This gear couples a servo to a decoy deer's removable head or tail. On its axis, z = 0 is the lid's face, z up.

- Two bearings in the lid's printed boss, 25 mm bore, inner rings 28.8 mm outside: z 1.5 to −5.5 and −18.5 to −25.5. A 1.1 mm crescent ring, for a 22.8 mm groove, holds the gear in.
- Servo horn below: 20 mm disc, top at z −36.5, four screws of 2.2 mm on a 14 mm circle. Its M3 centre screw, head 5.6 mm, is driven from above.
- Mating gear above, 58 mm across: eleven 82° V teeth at 30° pitch, one place empty, radius 23 to 29, from z 9.5 down to flat tips at 6.8; their flanks would meet at z 5.8.
- Its shaft, 9.9 mm, reaches z −24. Its steel ring, 36 mm outside and 14 inside, lies at z 9.15, for three 10 × 5 mm magnets to pull.

Knocks of 3.3 N m must make the teeth slide out. Damp; 200 a year.

The teeth must slide under a knock and the stem must run true, so I turn the gear from acetal, which is slippery, tough and indifferent to damp. Grooves, magnet pockets and screw pilots are milled and drilled afterwards.

The stem is 25.02 mm for a light press in both bearings. A groove 1.2 mm wide below them takes the ring, with 0.4 mm of end room. Eleven V grooves, 3.2 mm deep, touch the mating teeth on their flanks only: the tips clear the bottom by 1 mm, so there's no play. The land at the twelfth place prevents a wrong angle.

Magnets sit flush on a 12.5 mm radius in 9.9 mm pockets, 0.15 mm from the ring. The 10 mm bore stops 1 mm below the shaft, then narrows to 6.5 mm for the centre screw. A 20.1 mm recess centres the horn; 3.3 N m puts 118 N on each of its screws.

CAD program (FreeCAD, mm):

```python
"""Drive gear. Its stem runs in the lid's bearings and is screwed to the servo's horn; the shaft of the head or tail plugs into its bore."""

import math
import FreeCAD as App
import Part
from FreeCAD import Vector

DRILL_POINT = 118
MAGNET_D, MAGNET_T = 10, 5
CHAMFER = 0.5
BEARING = (25, 37, 7)
BEARING_FLANGE = (40, 1.5)
BEARING_BOSS_L = 24
STEM_PRESS = 0.02
STEM_D = BEARING[0] + STEM_PRESS
CLIP_GROOVE_D = 22.8
CLIP_GROOVE_W = 1.2
CLIP_ROOM = 0.3  # between the lower bearing and the groove, for the scatter of the printed boss's length
CLIP_Z = -BEARING_BOSS_L - BEARING_FLANGE[1] - CLIP_ROOM - CLIP_GROOVE_W
SERVO_TOP = -44
SPLINE_TOP = SERVO_TOP + 6
PILOT_L = 8.5
HORN_WEB = 1.5
HORN_CIRCLE = 14
HORN_TOP = SPLINE_TOP + HORN_WEB
GEAR_D = 58
GEAR_Z = (2.5, 9)
SHOULDER_D = 28
TEETH = 12
TOOTH_ANGLE = 82
GROOVE_R = 22.5
GROOVE_DEPTH = 3.2
TOOTH_PLACES, MAGNET_PLACES = [360 / TEETH * k for k in range(1, TEETH)], (0, 120, 240)
MAGNET_R = 12.5
MAGNET_PRESS = 0.1
HORN_SEAT_D, HORN_SEAT_L, HORN_PILOT_D, HEAD_ROOM_D, SOCKET_Z = 20.1, 1.5, 1.7, 6.5, -25
STEM_END = HORN_TOP - HORN_SEAT_L
SHAFT_D = 10
UP, DOWN = Vector(0, 0, 1), Vector(0, 0, -1)


def point_depth(d):
    return d / 2 / math.tan(math.radians(DRILL_POINT / 2))


def bore(end, d, reach):
    """A hole drilled from below; its full diameter ends at the given point."""
    return Part.makeCylinder(d / 2, reach, end, DOWN).fuse(Part.makeCone(d / 2, 0, point_depth(d), end))


def polar(radius, angle, z):
    return App.Rotation(UP, angle).multVec(Vector(radius, 0, z))


def polygon_face(points):
    return Part.Face(Part.makePolygon(points + points[:1]))


HORN_SCREWS = [polar(HORN_CIRCLE / 2, 90 * k, HORN_TOP + PILOT_L) for k in range(4)]
GEAR_MAGNETS = [polar(MAGNET_R, a, GEAR_Z[1]) for a in MAGNET_PLACES]


def vee(low, high):
    """Across a tooth, between two heights: the flanks that both gears share."""
    half = lambda z: (z - GEAR_Z[1] + GROOVE_DEPTH) * math.tan(math.radians(TOOTH_ANGLE / 2))
    tip = [(-half(low), low), (half(low), low)] if half(low) > 0.01 else [(0, low)]
    return [(-half(high), high), *tip, (half(high), high)]


def drive_gear_profile():
    """Radius and height, from the end of the stem up to the toothed face."""
    stem, clip, shoulder, rim = STEM_D / 2, CLIP_GROOVE_D / 2, SHOULDER_D / 2, GEAR_D / 2
    return [(stem - CHAMFER, STEM_END), (stem, STEM_END + CHAMFER),
            (stem, CLIP_Z), (clip, CLIP_Z), (clip, CLIP_Z + CLIP_GROOVE_W), (stem, CLIP_Z + CLIP_GROOVE_W),
            (stem, BEARING_FLANGE[1]), (shoulder, BEARING_FLANGE[1]), (shoulder, GEAR_Z[0]), (rim, GEAR_Z[0]), (rim, GEAR_Z[1])]


top, r, room = GEAR_Z[1], SHAFT_D / 2, HEAD_ROOM_D / 2

# A tooth groove: a vee out through the rim, with half a cone as its inner end
section = vee(top - GROOVE_DEPTH, top)
groove = polygon_face([Vector(GROOVE_R, y, z) for y, z in section]).extrude(Vector(GEAR_D / 2 - GROOVE_R + 1, 0, 0))
groove_end = Part.makeCone(0, section[-1][0], GROOVE_DEPTH, Vector(GROOVE_R, 0, top - GROOVE_DEPTH), UP, 180)
groove_end.rotate(Vector(GROOVE_R, 0, 0), UP, 90)
groove = groove.fuse(groove_end)

profile = drive_gear_profile() + [
    (r + 2 * CHAMFER, top), (r, top - 2 * CHAMFER), (r, SOCKET_Z), (room, SOCKET_Z - point_depth(SHAFT_D - HEAD_ROOM_D)),
    (room, HORN_TOP), (HORN_SEAT_D / 2, HORN_TOP), (HORN_SEAT_D / 2, STEM_END)]
gear = polygon_face([Vector(x, 0, z) for x, z in profile]).revolve(Vector(0, 0, 0), UP, 360)

cutters = [groove.rotated(Vector(0, 0, 0), UP, angle) for angle in TOOTH_PLACES]
cutters += [Part.makeCylinder((MAGNET_D - MAGNET_PRESS) / 2, MAGNET_T, at, DOWN) for at in GEAR_MAGNETS]
cutters += [bore(at, HORN_PILOT_D, PILOT_L) for at in HORN_SCREWS]
for cutter in cutters:
    gear = gear.cut(cutter)

result = gear
Part.show(result)
```
